- This tube is the first bone of a prosthetic finger and houses its motor. Datum: centre of its rear end, on its axis.
- Rear: slides into a 12.5 mm bore, 12.9 mm deep. Two M2 set screws come up from the palm side, 11 mm along and 5.6 mm to each side, and stop 2.5 mm below the axis. They must fix both position and angle, and release for service.
- Below the rear end a gear 6 mm wide turns about an axis 3.5 mm along and 13.8 mm below; its tip radius is 8.1 mm.
- Inside: a motor 10 mm across, 0.3 mm below the axis, 38 mm long with terminals. Two 0.6 mm wires pass above it.
- Front: a fork seats on the end at 49 mm, with a key 2.4 mm wide and 1.8 mm long on the palm side. The key's corners are rounded to 1.1 mm.
- Load: 49 N across the finger, 56.5 mm along.
- 400 a year.

Bore first: 11 mm leaves 0.2 mm under the motor and 0.8 mm above it, where the wires lie. The outside is 12.44 mm, a 0.06 mm sliding fit in the housing. That makes a wall of 0.72 mm.

It is enough. At the housing's mouth the load has a lever of 56.5 − 12.9 = 43.6 mm, so 2.1 N m on a section modulus of 73 mm³ gives 29 MPa. 7075-T6 has ample reserve and keeps thin edges firm under the set screws. Drawn tube is turned and reamed, so little metal is cut away.

All slots are milled from the palm side, in one set-up:

- A slot 6 mm wide and 8 mm long at the rear lets the gear's teeth pass; they would otherwise cut 0.5 mm into the tube.
- Two cross slots leave ledges 2.5 mm below the axis. The screws bear on both, which sets the angle and clamps the tube.
- A notch 2.5 mm wide and 2 mm deep at the front takes the fork's key.

The part in build123d (millimetres):

```python
"""Long motor tube. The set screws on its two ledges clock it and clamp it; with them undone it draws off the motor."""

from build123d import *

ADD = Mode.ADD
CUT = Mode.SUBTRACT
LINK = {6: 53, 5: 50, 3: 44}  # gear's axis to the finger's middle joint, by size
LEAD_IN = 0.3
MOTOR_FACE = -3.5
TUBE_SCREW_AT = (7.5, 5.6)
TUBE_LEDGE = 2.5
TUBE_D = 12.5
TUBE_BORE = 11
TUBE_PLAY = 0.06
FORK_BACK = 6.5
TUBE_RELIEF, TUBE_NOTCH = (6, 8), (2.5, 2)  # width and length: over the gear, and for the fork's key


def both(half):
    return (-half, half)


def at(place, *point):
    return (place * Pos(*point)).position


def rod(d, start, end, mode=ADD, place=Location()):
    a, b = at(place, *start), at(place, *end)
    add(Solid.make_cylinder(d / 2, (b - a).length, Plane(a, z_dir=b - a)), mode=mode)


def ring(outside, bore, length, lead=0):
    with BuildPart() as piece:
        rod(outside, (0, 0, 0), (0, 0, length))
        if lead:
            chamfer(piece.edges().filter_by(GeomType.CIRCLE), lead)
        if bore:
            rod(bore, (0, 0, 0), (0, 0, length), CUT)
    return piece.part


def tube_sizes(size):
    return (TUBE_D - TUBE_PLAY, TUBE_BORE, LINK[size] - FORK_BACK - 1 - MOTOR_FACE, LEAD_IN)


def tube_slots(size):
    """Slots milled from the palm side, +X: width, the middle and the centre of one end (y, z), floor."""
    length, (x, y), (key, deep) = tube_sizes(size)[2], TUBE_SCREW_AT, TUBE_NOTCH
    return [(TUBE_RELIEF[0], (0, -4), (0, TUBE_RELIEF[1] - TUBE_RELIEF[0] / 2), 4), (key, (0, length + 2), (0, length - deep + key / 2), 5),
            *[(key, (side * 9, x - MOTOR_FACE), (side * y, x - MOTOR_FACE), TUBE_LEDGE) for side in both(1)]]


size = 6

with BuildPart() as tube:
    add(ring(*tube_sizes(size)))
    for width, a, b, floor in tube_slots(size):
        with BuildSketch(Plane.YZ.offset(floor)):
            SlotCenterPoint(a, b, width)
        extrude(amount=TUBE_D, mode=CUT)

result = tube.part
```
